This is the right side of a bench positioner's frame, 810 mm long including a 3 mm cap at each end, with a deck flush with its top 40 mm above mid-height. Measured from the beam's middle and mid-height, the end beams butt against its inner face 385 mm to front and rear, each with M8 threads 20 mm above and below; a flat cross beam has its M8 threads 150 and 190 mm to the rear, 20 mm below. Deck ledges hang on M6 slot nuts along a line 20 mm above. Two feet with M8 studs stand 375 mm to front and rear, and their studs may rise 24 mm into the underside. All M8 screw heads sit on the inner side and need a 5 mm key from outside; each pulls 12.5 kN. Five a year, for a dry workshop.

Slots are needed along the inside and the underside, while the top and outside should stay smooth under sheet and hands. A 40 x 80 mm system profile in 6063-T6 gives both, with two inner slots 40 mm apart that match the two rows of screws. I saw it to 804 mm, which leaves 3 mm for each cap, then drill and anodise it.

Six 7 mm holes let the key through to the screw heads. The four at the corners open to 12 mm in the outer skin, to take standard hole plugs. The slots are 12.2 mm deep, too shallow for a stud that rises 24 mm, so an 8.5 mm hole goes 26 mm up over each foot. The lips are 4.5 mm thick; with a fastening plate under each head, 12.5 kN on 192 mm2 presses them at 65 MPa.

CAD program (build123d, mm):

```python
"""Right beam."""

from build123d import *

FRAME_L = 810
BEAM_W, BEAM_H, BEAM_R = 40, 80, 1.5
BEAM_WALL, BEAM_WEB = 2, 2.8  # skin; diagonal webs, measured along a face
CORE_D, CORE_PITCH = 6.8, 40  # system profile, series 8: cores for M8
SLOT_W, SLOT_LIP, SLOT_DEEP, SLOT_ROOM = 8, 4.5, 12.2, 20  # system profile, slot 8, on the inner and lower faces
SLOT_NOSE, SLOT_COVER = 14.4, 1.5  # width over the lips' noses; skin over the top slot
CAP_T = 3
KEY_HOLE = 7  # a hexagon key reaches the screws of corners and bearer, whose heads lie in the inner slots
BEARER_Y = 170  # a cross beam lies flat under the deck, between the key holes
PLUG_HOLE = 12
FOOT_IN = 30  # from the frame's end
FOOT_HOLE, FOOT_HOLE_DEEP = 8.5, 26  # room for the stud
INNER_Y = FRAME_L / 2 - BEAM_W
END_Y = INNER_Y + BEAM_W / 2
SIDE_L = FRAME_L - 2 * CAP_T
FOOT_Y = FRAME_L / 2 - FOOT_IN
CORES = (-CORE_PITCH / 2, CORE_PITCH / 2)
ON = (Align.CENTER, Align.CENTER, Align.MIN)
UP = (0, 0, 1)
FRONT = (0, -1, 0)  # here the beam's outer side; its length runs along x, with the frame's rear at +x


def facing(at, z=UP, x=None):
    """A place whose z axis, and x axis if given, point the stated ways."""
    return Location(Plane(at, x_dir=x, z_dir=z))


def both_sides(half):
    """A symmetric outline from its right half."""
    return half + [(-x, y) for x, y in reversed(half)]


def beam_section():
    """40 x 80 profile, smooth on top and outside; +x is the inner face."""
    face, room = BEAM_W / 2, SLOT_ROOM / 2
    floor, lip, skin = face - SLOT_DEEP, face - SLOT_LIP, face - BEAM_WALL
    trough = [(floor - BEAM_WEB / 2, floor), (room, room + BEAM_WEB / 2)]
    lips = [(room, skin), (SLOT_NOSE / 2, skin), (SLOT_NOSE / 2, lip), (SLOT_W / 2, lip)]
    lower, upper = CORES
    corner = skin - room - BEAM_WALL
    with BuildSketch() as section:
        RectangleRounded(BEAM_W, BEAM_H, BEAM_R)
        with Locations(Location((0, lower), -90), Location((0, upper), -90), Location((0, lower), 180)):
            Polygon(*both_sides(trough + lips + [(SLOT_W / 2, face)]), align=None, mode=Mode.SUBTRACT)  # open slots
        with Locations((0, upper)):
            Polygon(*both_sides(trough + lips + [(SLOT_W / 2, face - SLOT_COVER)]), align=None, mode=Mode.SUBTRACT)  # covered slot
        with Locations(Location((0, lower), 90), Location((0, upper), 90)):
            Polygon(*both_sides(trough + [(room, skin)]), align=None, mode=Mode.SUBTRACT)  # outer chambers
        waist = upper - room - BEAM_WALL
        quarter = [(skin, waist), (room + BEAM_WALL - BEAM_WEB / 2, waist), (floor - BEAM_WEB / 2, upper - floor)]
        Polygon(*both_sides([(x, -y) for x, y in reversed(quarter)] + quarter), align=None, mode=Mode.SUBTRACT)  # middle chamber
        with GridLocations(2 * skin - corner, CORE_PITCH + 2 * skin - corner, 2, 2):
            Rectangle(corner, corner, mode=Mode.SUBTRACT)
        with Locations((0, lower), (0, upper)):
            Circle(CORE_D / 2, mode=Mode.SUBTRACT)
    return section.sketch


section = Plane.YZ * beam_section()
with BuildPart() as beam:
    extrude(section, amount=SIDE_L / 2, both=True)
    with Locations([facing((x, -BEAM_W / 2, z), FRONT) for x in (-END_Y, END_Y) for z in CORES]):
        CounterBoreHole(KEY_HOLE / 2, PLUG_HOLE / 2, 2 * BEAM_WALL, BEAM_W)
    with Locations([facing((BEARER_Y + x, -BEAM_W / 2, CORES[0]), FRONT) for x in CORES]):
        Hole(KEY_HOLE / 2, BEAM_W)
    with Locations([(x, 0, -BEAM_H / 2) for x in (-FOOT_Y, FOOT_Y)]):
        Cylinder(FOOT_HOLE / 2, FOOT_HOLE_DEEP, align=ON, mode=Mode.SUBTRACT)

result = beam.part
```
